Wanted: the coupling between a servo and the plastic turntable of a desktop robot. It also has to retain a bearing. Datum: the face that meets the turntable, z up along the axis.

*Below:* the servo's 25-tooth spline, 5.9 across, from z = -6.5 to -2.6, standing on a shoulder 8 across at -6.5. An M3 thread runs down its middle.

*Above:* the turntable's hollow journal. Its floor is on the datum, 3.5 thick, with four radial slots, 3.92 wide at the datum, on a 14 mm circle. Its rim hangs down to z = -1.2, 20.2 across inside.

*Around:* a bearing of 25 x 32 x 4, bottom at z = -1.5. Its inner ring is 27.4 across and must be held up from below; the outer ring must not be touched.

Peak torque is 2.9 N m, in both directions, with no play. 3,000 a year.

At 2.9 N m the spline's flanks carry about 1,030 N at 2.8 mm radius. On 25 teeth, 0.25 mm deep and 3.9 mm long, that is 42 MPa. Plastic would creep under it; 6061-T6 aluminium won't. The part is round, so it is turned from bar, then broached, drilled and tapped.

A 20 mm pilot enters the journal's rim. Below it a flange 27.2 mm across bears on the bearing's inner ring only. The flange lies at z = -1.5 and the rim ends at -1.2, so tightening loads the ring and never the plastic rim.

The slots suit screws with 4 mm shoulders, drawn in tight. Each shoulder seats in a counterbore 0.5 mm deep, above an M3 thread. No clamp force then rests on plastic, and the slots' flanks take the torque without play.

A recess 2.4 mm deep sinks the centre screw. Its floor lies 0.2 mm above the spline's end, so the washer presses the horn onto the servo's shoulder and not onto the spline.

CAD program (CadQuery, mm):

```python
"""Base horn. Its flange closes under the bearing round the turntable's journal and holds up the inner ring."""

from math import cos, radians, sin
import cadquery as cq

BIG = dict(spline_d=5.9, horn_d=20, horn=6.5, hub_d=10, recess_d=7.4, recess=2.4, bolt=3, bolt_r=7, shoulder_d=4)
SPLINE_TEETH = 25
SPLINE_DEPTH = 0.25
HORN_HUB = 1.5
SHOULDER_SINK = 0.5
ROLL_BEARING = dict(inner_land=27.4)  # 6705
ROLL_SHOULDER_D = ROLL_BEARING["inner_land"] - 0.2
HORN_PILOT = 1.5


def polar(r, angle):
    return (r * cos(radians(angle)), r * sin(radians(angle)))


def spline(d):
    """The corners of a 25-tooth servo spline."""
    return [polar(d / 2 - SPLINE_DEPTH * (k % 2), 180 * k / SPLINE_TEETH) for k in range(2 * SPLINE_TEETH)]


EDGE = 0.3


def horn_rim(servo, flange_d):
    """The (r, z) of a horn's outside, from its face to the back of its disc."""
    r, back = servo["horn_d"] / 2, HORN_HUB - servo["horn"]
    return [(r - EDGE, 0), (r, -EDGE), (r, -HORN_PILOT), (flange_d / 2, -HORN_PILOT), (flange_d / 2, back)]


servo = BIG
flange_d = ROLL_SHOULDER_D

hub_r = servo["hub_d"] / 2
horn = (
    cq.Workplane("XZ")
    .polyline([(0, 0), *horn_rim(servo, flange_d), (hub_r, HORN_HUB - servo["horn"]), (hub_r, -servo["horn"]), (0, -servo["horn"])])
    .close()
    .revolve(360, (0, 0), (0, 1))
    .faces(">Z")
    .workplane(origin=(0, 0, 0))
    .hole(servo["recess_d"], servo["recess"])
    .polyline(spline(servo["spline_d"]))
    .close()
    .cutBlind(-servo["horn"])
    .polarArray(servo["bolt_r"], 45, 360, 4)
    .cboreHole(servo["bolt"], servo["shoulder_d"], SHOULDER_SINK)
)

result = horn
```
